We need the side wall of the keel, the box under a small robot that holds its battery and carries the suspension shaft. Two are used per robot, 120 a year, their outer faces 74 mm apart.

Measure x aft from the wheel axle and heights from the floor. The wall meets the underside of a stainless steel base plate at 133. The keel floor, 2 mm thick and of the same steel, runs between the walls from x = -48 to 70 with its underside at 32. A 15 mm shaft crosses at x = -62, height 68, and loads one wall with up to 1.9 kN. The battery door takes an M4 screw at x = 80, height 80.

Caster wheels, 60 mm high, swivel at x = -124 and 124, 62 mm from the robot's centreline. They sweep a 57 mm radius and must miss the wall. Use is indoors and dry.

The shaft load and the swinging casters decide this part. I cut it flat from 2 mm stainless 304 by laser, because it welds directly to the base plate and keel floor. The shaft bears on 15 x 2 mm, so 1.9 kN gives 63 MPa.

The top edge is 164 mm long, from x = -78 to 86, to reach past both the shaft and the door screw. The bottom edge is only as long as the keel floor. In front, the edge slopes from height 58 down to 32. Behind, it rises from 56 at x = 70 to 66 at x = 86. Both corners would otherwise stand inside the casters' sweep.

At least 8.5 mm of metal remains round the shaft hole. That hole is finished after welding, with both walls in place, so that the shaft passes straight through. The door hole is 4.5 mm, clear for M4.

The model, in CadQuery:

```python
"""Keel wall. Lies flat: y is the height over the keel's underside."""

import cadquery as cq

PIVOT_X, PIVOT_Z, PIVOT_D = -62, 68, 15
SHEET = 2
BASE_Z = 133
KEEL_Z = 32
KEEL_X0 = -48
KEEL_X1 = 70
KEEL_NOSE, KEEL_TAIL, KEEL_CHIN, KEEL_STEP = -78, 86, 58, 66
DOOR_SCREW = (80, 80)
M4_HOLE = 4.5

top, step = BASE_Z - KEEL_Z, KEEL_STEP - KEEL_Z
wall = (
    cq.Workplane("XY")
    .polyline([
        (KEEL_X0, 0),
        (KEEL_X1, 0),
        (KEEL_X1, step - 10),
        (KEEL_TAIL, step),
        (KEEL_TAIL, top),
        (KEEL_NOSE, top),
        (KEEL_NOSE, KEEL_CHIN - KEEL_Z),
    ])
    .close()
    .moveTo(PIVOT_X, PIVOT_Z - KEEL_Z)
    .circle(PIVOT_D / 2)
    .moveTo(DOOR_SCREW[0], DOOR_SCREW[1] - KEEL_Z)
    .circle(M4_HOLE / 2)
    .extrude(SHEET)
)

result = wall
```
